A servo's output is guided at its lower end by a hardened 1.4 mm shaft, which runs in a plastic gear plate. Plastic alone would wear there, so this part carries the shaft.

- Datum: the shaft's axis, and the plate's top face as z = 0.
- The plate is moulded nylon with a boss 5.0 mm across round the axis. A clip on the shaft needs the space below z = −2.1.
- Side load up to 28 N at stall. The shaft swings up to 90 degrees each way.
- A steel gear hub, 2.1 mm across with a bore 1.62 mm wide at its mouth, turns just above. It must land on this part at z = 0.1, not on the plate, under a push of up to 20 N.
- The part must never work loose upward or downward.
- Greased once, for life. Yearly need: 60,000.

Free-cutting brass runs well on hardened steel with a little grease, and a lathe makes the whole sleeve from bar. It is moulded into the plate, so no press fit has to hold in thin plastic.

The bore is reamed to 1.42 mm, 0.02 over the shaft. The sleeve is 1.4 mm long, of which about 1.2 mm bears after the 0.1 mm chamfers: 28 / (1.4 × 1.2) = 17 MPa, moderate for a slow swing.

The body is 2.2 mm across, just wider than the gear hub, and its top stands 0.1 mm above the plate. The hub lands on about 1.4 mm² of brass, so a 20 N push gives 14 MPa. A flange at the lower end, 2.9 mm across and 0.5 thick, is buried in the nylon and stops the sleeve from rising; the plastic under it takes the push.

CAD program (OpenSCAD, mm):

```openscad
// Shaft bush, with z = 0 at the flange's underside, 1.3 mm below the plate's top face.

$fn = 96;

UPPER_SEAM = 14.3;
WALL = 0.8;
DECK_Z = UPPER_SEAM + WALL;
END_PLAY = 0.05;
BORE_BREAK = 0.1;
PIN_Z = 13.8;
SEAT_TOP = DECK_Z + 2 * END_PLAY;
SEAT_FLANGE = 0.5;
SEAT_LENGTH = SEAT_TOP - PIN_Z;
BUSH_D = 2.2;
BUSH_FLANGE_D = 2.9;
POT_SHAFT_D = 1.4;
RUNNING_PLAY = 0.02;
BUSH_BORE = POT_SHAFT_D + RUNNING_PLAY;

module sleeve(d, flange_d, bore) {
    rotate_extrude()
        polygon([
            [bore / 2 + BORE_BREAK, 0],
            [flange_d / 2, 0],
            [flange_d / 2, SEAT_FLANGE],
            [d / 2, SEAT_FLANGE],
            [d / 2, SEAT_LENGTH],
            [bore / 2 + BORE_BREAK, SEAT_LENGTH],
            [bore / 2, SEAT_LENGTH - BORE_BREAK],
            [bore / 2, BORE_BREAK]
        ]);
}

sleeve(BUSH_D, BUSH_FLANGE_D, BUSH_BORE);
```
